- Covers the back of a small gimbal motor on a drone, over the place where wires enter its hollow shaft.
- Datum: the rear end face of the motor's round housing.
- The housing has a recess of 19.25 mm diameter, 0.9 mm deep, and inside it an opening of 17.4 mm.
- On one of the two motors the bundles come in through a slot 4 mm wide. It cuts through the recess's wall and the ledge, and ends 1.5 mm below the ledge.
- The shaft ends 0.9 mm inside the datum, level with the ledge. Bundles of 0.8 and 0.5 mm come from the side and turn into its 2.4 mm bore.
- The shaft turns by up to 110° and must not rub on the lid.
- At most 2.5 mm may stand out beyond the datum.
- Dust, and a finger's pressure when the camera is handled.
- 120,000 a year, two per aircraft.

A flat disc on the ledge would touch the shaft's end and pinch the wires. So the lid is dished: its inside rises 1.7 mm above the ledge, enough for the 0.8 mm bundle to turn into the bore. Outside, the crown stands 1.7 mm beyond the housing.

It carries nothing but a fingertip, so I mould it in PC-ABS with a 0.9 mm crown. A casting would add mass to an axis that has to balance.

The rim is 19.0 mm across and leaves 0.12 mm all round. It rests on a ring of the ledge about 0.8 mm wide, where adhesive tape holds it. The hollow is 17.0 mm across at the rim.

On the housing with the slot, the lid alone would let dust in: under the rim, about 4 x 1.5 mm stays open round the bundles. So once the lid is on, a bead of silicone that cures soft is pressed into the slot from behind, round the bundles and against the rim's edge, no higher than the housing's end. It goes outside the rim and is a stiff paste, because right under the rim a 2.6 mm hole in the slot's floor leads into the motor. I chose a neutral-curing grade, as the acetic acid from the common kind attacks copper. The bundles lie still in the slot, so the bead doesn't hinder the shaft.

The gate leaves a small stub that would jam in the recess. I put it on a flat, 0.4 mm deep, cut into the rim, where it stays inside the circle without trimming by hand.

CAD program (CadQuery, mm):

```python
"""Motor lid. Dished, so that the harness has room to bend into the shaft.

z = 0 is the rim's foot on the ledge, 0.9 inside the housing's end face; +z points out of the housing.
Where a slot lets the bundles in, a bead of soft silicone closes it outside the rim at assembly.
"""

import math
import cadquery as cq

LID_D = 17.0
LID_THICK = 0.9
LID_CROWN = 1.7


def lean(depth, draft):
    return depth * math.tan(math.radians(draft))


def turned(profile):
    """A solid of revolution about z, from (radius, z) corners; a third number rounds the corner."""
    points = [corner[:2] for corner in profile]
    sketch = cq.Sketch().polygon(points + points[:1])
    for x, z, radius in [corner for corner in profile if len(corner) > 2]:
        sketch = sketch.vertices(cq.selectors.NearestToPointSelector((x, z, 0))).fillet(radius).reset()
    return cq.Workplane("XZ").placeSketch(sketch).revolve(360, (0, 0, 0), (0, 1, 0))


LID_FLAT = LID_D / 2 + 0.6  # for the gate's vestige


def motor_lid_room():
    return turned([(0, -1), (LID_D / 2, -1), (LID_D / 2 - 0.05, 0.3), (5.4, LID_CROWN, 5), (0, LID_CROWN)])


rim, top = LID_D / 2 + 1, LID_CROWN + LID_THICK
flat = (
    cq.Workplane("XZ")
    .polyline([(LID_FLAT + lean(1, 3), -1), (rim + 1, -1), (rim + 1, top), (LID_FLAT - lean(top, 3), top)])
    .close()
    .extrude(rim, both=True)
)
lid = (
    turned([(0, 0), (rim, 0), (rim - 0.05, LID_THICK + 0.1, 0.4), (5.6, top, 6), (0, top)])
    .cut(motor_lid_room())
    .cut(flat)
)

result = lid
```
